- Cables pass from a robot's arm into a cast cap through a port; this part keeps the purge air in at that port.
- Datum: the port's centre, on the arm's face.
- Port in both pieces: 56 x 26 mm, corners of 12 mm.
- Recess round it in the arm's face: 73 x 43 mm, corners of 20.5 mm, 1.6 mm deep.
- The cap is screwed down metal to metal, and no screw crosses the recess.
- A cable grommet starts 5 mm below the face, inside the port.
- Pressure 0.1 bar, at most 0.2. Hydrocarbon cleaner may creep into the joint.
- Volume: 300 a year.

Since the cap lands on metal, the recess alone sets the squeeze. FKM sheet of 2 mm in 1.6 mm of depth gives 20%, whatever the screws do, and FKM stands the cleaner.

The ring is 72 x 42 mm outside, 0.5 mm smaller all round than the recess, so it drops in without stretching. Its opening equals the port, which leaves a rim 8 mm wide.

Rubber does not shrink in volume. The ring holds about 2,700 mm³ and the closed recess about 2,310, so the rest must go somewhere. It bulges some 1.7 mm into the port, over the grommet and clear of it.

The ring needs no holes and is cut from sheet on a steel-rule die.

The model, in CadQuery:

```python
"""Cap gasket, drawn unsqueezed. The origin is the port's centre on the recess floor, 1.6 mm below the arm's face; z points to the cap."""

import cadquery as cq

GASKET_T = 2


def oblong(w, h, radius):
    return (
        cq.Workplane("XY")
        .box(w, h, GASKET_T, centered=(True, True, False))
        .edges("|Z")
        .fillet(radius)
    )


def grown(size, by):
    """An oblong's width, height and radius, so much further out."""
    return size[0] + 2 * by, size[1] + 2 * by, size[2] + by


PORT_RIM = 8  # of the gasket round a harness port
CAP_PORT = (56, 26, 12)

size = CAP_PORT

result = oblong(*grown(size, PORT_RIM)).cut(oblong(*size))
```
